A grapple shell swings on a 70 mm pin, and on each side this part holds the bearings that run on it. From the grapple's middle it passes through three welded plates with 100.4 mm holes, at 102 to 122, 157 to 172 and 269 to 284 mm; a shim's face stands at 286. When one shell is blocked, the pin pushes on each side with about 520 kN. Grit is everywhere, and the joint is greased daily through a nipple that must be reached between the two outer plates. Four are fitted in a grapple, so 600 a year.

The load asks for long bearings set far apart, and the three plates for one sleeve through all of them. The hub is 185 mm long and runs from 100.5 to 285.5, which leaves 0.5 mm to the shim.

Its bore of 80 mm takes two hardened bushes, 45 mm long, near the ends, each with a dirt seal outside it. Sharing the load, they bear 520 kN / (2 × 45 × 70) = 83 MPa. The space between them holds grease.

The nipple's thread is 27 mm off the middle, which brings it midway between the outer plates. It has a flat spot-faced seat.

At 100 mm outside the wall is 10 mm, in S355 because it is welded to wear plate. It is turned from tube. The bore is finished after welding, in one pass through both hubs, so that all four bushes line up.

CAD program (CadQuery, mm):

```python
"""Hub. The origin is its own middle, 193 mm from the grapple's; z runs along the pin and points outward."""

import cadquery as cq

LEAD_IN = 1
BUSH_WALL = 5
NIPPLE_D, NIPPLE_SEAT_D, NIPPLE_SEAT = 10, 16, 1.5  # DIN 71412 M10x1
PIVOT_D = 70
HUB_D = 100
HUB_L = 185
HUB_NIPPLE = 27
HUB_BORE = PIVOT_D + 2 * BUSH_WALL
outside = HUB_D
bore = HUB_BORE
length = HUB_L
nipple_z = HUB_NIPPLE

tube = (
    cq.Workplane("XY")
    .circle(outside / 2)
    .circle(bore / 2)
    .extrude(length / 2, both=True)
    .edges("%CIRCLE")
    .chamfer(LEAD_IN)
    .copyWorkplane(cq.Workplane("ZY", origin=(-outside / 2, 0, nipple_z)))
    .cboreHole(NIPPLE_D, NIPPLE_SEAT_D, NIPPLE_SEAT, outside / 2)
)

result = tube
```
